A cast junction box on a robot's turret holds the plugs of its moving cables. Fitters open it on site to renew them, and coolant must stay out the rest of the time.

From the centre of the box's face:

- Opening: 122 wide, 160 high, corners R11.
- Machined face: 155 × 195.
- M5 threads: four at 138 × 176, and two at 69 to each side on the middle line.
- A 1 mm nitrile gasket lies between.
- The cover carries no cables or sockets.
- 300 a year.

What matters is even pressure on a thin gasket between the screws. A flat 6 mm plate of 6061-T6 gives that without ribs or folded edges if its screws are close enough, and a laser cuts it complete. The two middle screws halve the long sides to 88 mm, but with the box's six threads alone the top and bottom have a gap of 138 mm, which is too wide. To squeeze the gasket by a fifth, 0.2 mm, takes about 1 MPa, or 17 N per mm of edge. Under that, a strip of the plate 50 mm wide, held at both screws, bows by 17 × 138⁴ / (384 × 69,000 × 900) = 0.26 mm, so the gasket goes slack midway and coolant can get in.

So the cover has eight holes: two more lie 88 mm above and below the centre. The gaps at top and bottom are then 69 mm, and the plate bows by 0.04 mm at most, on the long sides. The gasket's designer is asked for the same two 5.5 mm holes, and the box's designer for two more M5 threads there, as deep as the other six.

The outline is 154 × 194 mm with R10 corners, 0.5 mm inside the machined face all round, so that it doesn't overhang the casting. That leaves a sealing land of 16 mm at the sides and 17 mm at top and bottom. The holes are 5.5 mm, for M5 button screws.

Tumbling takes the sharp edges off for the fitter's hands, and a white powder coat keeps coolant from the metal.

The part in CadQuery (millimetres):

```python
"""Hatch cover. Closes the turret's junction box"""

import cadquery as cq

CLEAR = {3: 3.4, 4: 4.5, 5: 5.5, 6: 6.6, 8: 9, 10: 11, 12: 13.5}


def corners_of(width, height, x=0.0, y=0.0):
    return [(x + i * width / 2, y + j * height / 2) for i, j in ((1, 1), (-1, 1), (-1, -1), (1, -1))]


PANEL_T = 6
HATCH = (158, 198)
HATCH_COVER = (HATCH[0] - 4, HATCH[1] - 4, 10)
HATCH_SCREWS = corners_of(138, 176) + [(-69, 0), (69, 0), (0, -88), (0, 88)]  # one midway in each edge keeps the gasket squeezed


def pad(width, height, radius, thickness):
    return cq.Workplane("XY").rect(width, height).extrude(thickness).edges("|Z").fillet(radius)


cover = (
    pad(*HATCH_COVER, PANEL_T)
    .faces(">Z")
    .workplane(origin=(0, 0, PANEL_T))
    .pushPoints(HATCH_SCREWS)
    .hole(CLEAR[5])
)

result = cover
```
